Water and dust must be kept out of the arm tubes of a spraying drone, whose bore is 37 mm. Through each tube runs a cable bundle about 11 mm thick; in two of the four arms an 8 mm hose runs beside it. Seen from the tube's axis, the bundle passes 9 mm to the left and 2 mm down, and the hose 8 mm to the right and 5 mm up. Both are threaded first and the bundle already carries its plugs, so the closure has to go on afterwards, by hand, from the open end. It sits 10 mm inside the tube and sees vibration and crop chemicals, but no pressure. One piece is to serve all four arms: 80,000 a year.

A closure that goes on after the plugs must open sideways, so each hole has a slit to the rim. A flat disc with holes and slits is cut from sheet in one stroke of a steel-rule die. EPDM stands weather, vibration and crop chemicals thinned with water, and it is soft enough to spread over the bundle. Oils and solvents swell it, so a bung that was soaked in an oily concentrate has to be replaced.

The disc is 38.3 mm across, 1.3 mm over the bore. Squeezed in, its rim shortens by π x 1.3 = 4.1 mm. Two slits of 2 mm each would need 4.0 mm of that to close, which leaves nothing for scatter: a disc cut 0.2 mm small shortens by only 3.5 mm, and such slits would stay open by 0.5 mm in all. So each slit is a single cut of the knife, without width; the model gives it 0.02 mm, only to part its faces. The whole squeeze presses the faces of the cuts together, and holds the disc in place without glue.

The holes are 11 mm for the bundle and 7.9 mm for the hose, so both fit closely. Between them stay 8.9 mm of rubber. The sheet is 4 mm thick.

In the two arms without a hose nothing runs through the smaller hole. Left open, it would miss the need: water and dust get in through a hole of 7.9 mm. So each of these arms has a plug, a piece of solid EPDM cord 8 mm thick and 12 mm long, put into the hole before the bung is pushed in. That makes 40,000 plugs a year. The plug is as thick as the hose, so the bung closes round it in the same way. A cord of 9 mm would spread the hole by π x 1.1 = 3.5 mm, and take nearly all of the squeeze from the cut beside it.

The part in OpenSCAD (millimetres):

```openscad
// Tube bung. Closes an arm's tube. It is slipped over the threaded harness and hose by its slits, and pushed in.

$fn = 96;

TUBE_BORE = 37;
BUNG_D = TUBE_BORE + 1.3;
BUNG_T = 4;
BUNG_HOLES = [[[-9, -2], 11], [[8, 5], 7.9]];  // for the harness and the hose; in an arm without a hose, a plug of 8 mm cord fills the second
BUNG_SLIT = 0.02;  // a single cut of the knife, without width: the model needs a hair's breadth to part its faces

// A slit from the middle of a hole out through the nearer side of the bung.
module slit(at) {
    translate(at)
        rotate(at[0] < 0 ? 180 : 0)
            translate([0, -BUNG_SLIT / 2])
                square([BUNG_D / 2 + 1, BUNG_SLIT]);
}

module bung() {
    linear_extrude(height = BUNG_T)
        difference() {
            circle(d = BUNG_D);
            for (hole = BUNG_HOLES) {
                translate(hole[0])
                    circle(d = hole[1]);
                slit(hole[0]);
            }
        }
}

bung();
```
